Eight screw heads sit round each seam between two links of a robot wrist. They need a cover that keeps out milk and looks tidy, yet comes off by hand when a fitter wants the screws.

The heads stand 0.15 mm proud of a round seat, 76 mm in diameter and 7 mm wide. Where they meet the seat, the links are 78 mm across. At six of the eight seams one of the two links turns, and its end stands 1 mm clear of the seat. The links are already joined when the cover goes on, and the largest body it must pass over is about 80 by 114 mm in section.

It sees splashes, cleaning agents and daily wiping, but carries no load. Each station has eight such seams, which makes 2400 covers a year.

An endless ring has no joint to lift or collect dirt, but it must stretch over the link. The 80 by 114 mm body measures 388 mm round, against 229 mm for the ring's bore: a stretch of 69%. EPDM rubber takes that and springs back, and it stands up to water and cleaners.

The section is a plain rectangle, so rings are sliced from extruded tube.

The bore is 73 mm, 3 mm under the seat. Extruded rubber tube of this size varies by 1.3 mm or more either way, so a bore only 0.6 mm under the seat would leave some rings loose. At 73 mm the ring stays snug without any adhesive even 2 mm over size, and at its proper size it stretches 4% on the seat. The width of 6.9 mm draws in to about 6.8 mm at that stretch and leaves 0.2 mm in the 7 mm seat, so the edges do not ride up. Where a link turns, the seat has a shoulder on one side only: the ring must be pushed up against it, 1.2 mm clear of the turning end, and only its grip keeps it there. At 1.2 mm thick the fitted ring stands about 0.2 mm above the links, and 0.4 mm over the screw heads, close enough to flush for a cloth to pass and for a fingernail to find the edge.

The heads lift the ring off the seat by up to 0.25 mm, and it meets the seat again about 4 mm to either side; left open, that gap would let milk creep under its edges. Food-grade silicone grease fills it, laid round the heads before the ring goes on: 0.3 mm thick at each head, thinning to nothing 4 mm away. It must stay off the rest of the seat, about half of it, where it would cost the ring its grip. A fitter who has had the ring off lays fresh grease.

CAD program (CadQuery, mm):

```python
"""Wrist seam band. The ring's axis is z, and z = 0 is the end of its seat at the seam."""

import cadquery as cq

BAND_W = 7
BAND_T = 1
BAND_STRETCH = 1.5  # the bore's radius under the seat's, so that a ring 2 over size still grips
BAND_WALL = 1.2

neck = 39  # radius of the side port
band_bore = neck - BAND_T - BAND_STRETCH

# Drawn unstretched. It goes on over silicone grease, laid round the screw heads only.
outside = band_bore + BAND_WALL
result = (
    cq.Workplane("XY", origin=(0, 0, -BAND_W))
    .circle(outside)
    .circle(band_bore)
    .extrude(BAND_W - 0.1)
)
```
